- Purpose: the pin on which the moving jaw of locking pliers turns. The user's thumb also slides it from one pair of notches to another to change the opening.
- Datum: the outer face of the first cheek.
- The frame's two cheeks run from 0 to 3 mm and from 15 to 18 mm. Their notches are 6.1 mm wide and the lane that joins them 6.3 mm.
- The jaw between the cheeks has a 6 mm bore. A light wire spring hooks round the pin in a slit of the jaw.
- Beyond the second cheek, a knob is to be pressed on; its blind bore is 5 mm, 4.8 mm deep.
- The pin must slide without binding and must not fall out on either side.
- Load: 6.2 kN across it, from the jaw into both cheeks.
- Open to damp and grit; 50,000 a year.

A headed pin with one step is a natural cold-heading job at 50,000 a year, in 23MnB4 boron steel, hardened to about 38 HRC and blackened.

The body is 5.9 mm across: 0.1 mm free in the jaw and 0.2 mm in the notches. In double shear it sees 6,200 / (2 × 27.3) = 114 MPa. Bending governs: with the load spread over the 12 mm between the cheeks and over their 3 mm walls, the moment is 6,200 × 18 / 8 = 13,950 N·mm, and on a section modulus of 20.2 mm³ that makes about 690 MPa. At 38 HRC the steel yields near 1,000 MPa, so the pin holds, but it must not be left soft.

It is 18.4 mm long under the head, against 18 mm over the cheeks, so head and knob cannot pinch the frame and the pin still slides. The head, 13.5 mm across and 2 mm thick with a rounded rim, is far wider than the 6.3 mm lane. It takes about 1.7 diameters of wire, which heads easily.

The other end steps down to a knurled stub, 4.3 mm long with a 0.3 mm lead-in. It presses into the knob's bore and stops short of the bottom, so the knob seats on the step.

CAD program (CadQuery, mm):

```python
"""Pivot pin."""

import cadquery as cq

PLAY = 0.1  # comes off each piece that turns or slips in
LOOSE = 0.4  # comes off what slides in or on a folded channel
KNURL_BITE = 0.09  # a pressed-in knurl is drawn plain; its ridges stand 0.25 over the hole
BODY_IN = 12
BODY_SHEET = 3
BODY_W = BODY_IN + 2 * BODY_SHEET
PIVOT_HOLE, PIVOT_GRIP = 6, BODY_W + LOOSE
KNOB_BORE = 5
PIVOT_HEAD_D, PIVOT_HEAD_H, STUB_D, STUB_L = 13.5, 2, KNOB_BORE + KNURL_BITE, 4.3

result = (
    cq.Workplane("XY")
    .workplane(offset=-PIVOT_HEAD_H)
    .circle(PIVOT_HEAD_D / 2)
    .extrude(PIVOT_HEAD_H)
    .faces("<Z")
    .edges()
    .fillet(1)
    .union(cq.Workplane("XY").circle((PIVOT_HOLE - PLAY) / 2).extrude(PIVOT_GRIP))
    # knurled, pressed into the knob
    .union(cq.Workplane("XY").circle(STUB_D / 2).extrude(PIVOT_GRIP + STUB_L))
    .faces(">Z")
    .edges()
    .chamfer(0.3)
)
```
